A lift truck's mast travels on a carriage with two rollers on each side, running in channels in the truck's legs. This is the carriage's side member. Lengths run rearward from the front roller's axis.
- Roller studs have a 24.8 mm spigot, 12 mm long, and are welded in. The second roller is 545 mm back, at the same height.
- Three cross beams meet the inner face at 200 to 225, 340 to 365 and 575 to 590 mm.
- A level tie, 20 mm thick, joins the mast's cheek to the inner face. Its weld runs from 70 mm ahead of the front roller's axis to 200 mm behind it, 55 to 75 mm above the roller axes.
- With the load reached out, the front roller pushes up with 33 kN and the rear one pulls down with 16 kN. The front beam brings in the mast's load.
- Room: 88 mm above the roller axes and 90 mm below.
- 600 a year, and every kilogram has to be moved with the mast.

This is a beam on edge, so I use nearly all the height there is: 170 mm, 85 each way from the roller axes. It is 25 mm S355 plate, laser-cut and 690 mm long, which carries it 85 mm past the front roller and 60 past the rear one, 15 mm beyond the tie and the rear beam.

Bending peaks at the front beam: 33,000 N x 200 mm / 120,400 mm³ = 55 MPa. That leaves steel to spare, so three 80 mm windows go on the neutral axis, between the rollers and beams. Each saves about 1 kg. At the middle window, the worst of the three, the stress is 16,000 x 265 / 107,900 = 39 MPa.

The stud holes are 25 mm, cut in the same run as the outline, which keeps both rollers in line. The plate's thickness seats the whole 12 mm spigot. The corners are rounded to 15 mm.

CAD program (CadQuery, mm):

```python
"""Reach side. x runs rearward, with the front roller's axis at 540; y is the height, with both roller axes at 185."""

import cadquery as cq

RAIL_Z = 185
REACH_T = 25
REACH_Z = (100, 270)
REACH_ROLLERS = (540, 1085)
REAR_BEAM = 1115


def block(x, y, z, r):
    return (
        cq.Workplane("XY")
        .box(x[1] - x[0], y[1] - y[0], z[1] - z[0], centered=False)
        .translate((x[0], y[0], z[0]))
        .edges("|Z")
        .fillet(r)
    )


def holes(part, d, spots):
    tools = cq.Workplane("XY").pushPoints(spots).circle(d / 2).extrude(REACH_T)
    return part.cut(tools)


def make_reach_side():
    part = block((REACH_ROLLERS[0] - 85, REAR_BEAM + 30), REACH_Z, (0, REACH_T), 15)
    part = holes(part, 25, [(x, RAIL_Z) for x in REACH_ROLLERS])
    part = holes(part, 80, [(x, RAIL_Z) for x in (660, 820, 975)])
    return part


result = make_reach_side()
```
